A vacuum valve's plate swings on this shaft, driven by a gear in the air above. Heights count from the plate's underside, angles from its arm.
- Plate hub: from −6 to 12, with a vee of two faces at 90°, each 7 mm from the axis. One M8 screw at height 3 and 285° pulls the vee and the shaft together; the hub must not slide along.
- Valve body: 20.5 hole with two O-rings, 19.6 x 2.4, at 17 and 27. The shaft is pushed through them from above, hub end first.
- Two ball bearings, 25 x 37 x 7, at 36 to 43 and 66 to 73.
- Gear: 89 to 97, with a 16 mm square hole, corner radius 3.5, sides in line with the arm, clamped from above by an M6 screw.
- Loads: 10 N·m of torque, up to 25 N·m of bending at the hub.
- Halogen gas at the lower end, up to 120 °C.

Process gas and a running seal call for stainless steel 304, turned, with the 20 mm seal track and both bearing seats ground in one holding so that they share an axis.

The lower end carries two flats, 7 mm from the axis, for the vee, and an M8 cross hole. The flats stop at a ledge on either side of the hub with 0.06 mm of play, which fixes the plate's height. This nose is only 18.8 across and widens by a cone to 20, so the edges of the flats pass the O-rings without touching them. At flats and hole, 25 N·m gives about 70 MPa, well under the 205 MPa yield.

A 28.5 mm collar between the bearing seats stops one bearing from below and the other from above. The seats are 25.01 for a light press.

At the top a 15.94 mm square enters the gear. It ends 0.5 mm below the gear's upper face, so the M6 screw clamps the gear onto the 24 mm shoulder and not onto the shaft's end.

CAD program (FreeCAD, mm):

```python
"""Shaft."""

import FreeCAD as App
import Part
from FreeCAD import Vector

BODY_H = 72
FLOOR = 26
STROKE = 2
RING_Z = FLOOR + STROKE + 0.5
RING_H = 9.5
PLATE_Z = RING_Z + RING_H
ARM_W, ARM_H = 40, 12
HUB_SEAT = 23
HUB_DROP = 6
HUB_TURN = 15
HUB_Z = (ARM_H - HUB_DROP) / 2
VEE = 7
LEDGE_H = 3
LEDGE_PLAY = 0.06
PEDESTAL_H = 10
BEARING_BORE = 25
BEARING_W = 7
BEARING_Z = (-8, 22)
SHAFT_D = 20
SEAT_D = BEARING_BORE + 0.01
COLLAR_D = 28.5
SHANK_D = 24
SQUARE_PLAY = 0.06
SQUARE, SQUARE_CORNER = 16, 3.5  # drives the shaft from the sector
NOSE_D, NOSE_CONE = 18.8, 2  # the flats' edges pass the shaft seals without touching
SECTOR_Z = 45
SECTOR_T = 8
HUB = App.Placement(Vector(0, 0, 0), App.Rotation(Vector(0, 0, 1), HUB_TURN))
HUB_SCREW = HUB * App.Placement(Vector(0, -HUB_SEAT, HUB_Z), App.Rotation(Vector(1, 0, 0), 90))
HOUSING_Z = BODY_H + PEDESTAL_H
SHAFT_SEATS = [HOUSING_Z + z - PLATE_Z for z in BEARING_Z]
SHAFT_SHOULDER = HOUSING_Z + SECTOR_Z - PLATE_Z
SHAFT_L, SHAFT_TIP, NOSE_Z = SHAFT_SHOULDER + SECTOR_T - 0.5, -HUB_DROP - LEDGE_H, ARM_H + 0.5


def turned(*points):
    """A solid turned about Z from corners (radius, height)."""
    corners = [Vector(r, 0, z) for r, z in points]
    profile = Part.Face(Part.makePolygon(corners + corners[:1]))
    return profile.revolve(Vector(0, 0, 0), Vector(0, 0, 1), 360)


def vee(z, length):
    """A square bar whose two near sides are the shaft's flats."""
    bar = Part.makeBox(ARM_W, ARM_W, length, Vector(-VEE, -VEE, z))
    return bar.rotated(Vector(0, 0, 0), Vector(0, 0, 1), HUB_TURN + 45)


def square(z, length, play=0):
    side = SQUARE - play
    bar = Part.makeBox(side, side, length, Vector(-side / 2, -side / 2, z))
    upright = [e for e in bar.Edges if e.BoundBox.ZLength > length / 2]
    return bar.makeFillet(SQUARE_CORNER, upright)


nose, seal, seat, collar, shank = NOSE_D / 2, SHAFT_D / 2, SEAT_D / 2, COLLAR_D / 2, SHANK_D / 2
low, high = SHAFT_SEATS
shaft = turned((0, SHAFT_TIP), (nose - 0.5, SHAFT_TIP), (nose, SHAFT_TIP + 1), (nose, NOSE_Z), (seal, NOSE_Z + NOSE_CONE),
               (seal, low), (seat - 0.5, low), (seat, low + 0.5), (seat, low + BEARING_W),
               (collar, low + BEARING_W), (collar, high), (seat, high), (seat, high + BEARING_W), (shank, high + BEARING_W + 1),
               (shank, SHAFT_SHOULDER), (seal, SHAFT_SHOULDER), (seal, SHAFT_L), (0, SHAFT_L))

flats_h = HUB_DROP + ARM_H + LEDGE_PLAY
for z, length, kept in ((-HUB_DROP, flats_h, vee(-HUB_DROP, flats_h)),
                        (SHAFT_SHOULDER, SECTOR_T, square(SHAFT_SHOULDER, SECTOR_T, SQUARE_PLAY))):
    shaft = shaft.cut(Part.makeCylinder(collar, length, Vector(0, 0, z)).cut(kept))

hub_hole = Part.makeCylinder(8 / 2, 2 * HUB_SEAT, Vector(0, 0, -2 * HUB_SEAT))
shaft = shaft.cut(hub_hole.transformed(HUB_SCREW.toMatrix()))
shaft = shaft.cut(Part.makeCylinder(6 / 2, 20, Vector(0, 0, SHAFT_L - 20)))

result = shaft.removeSplitter()
Part.show(result)
```
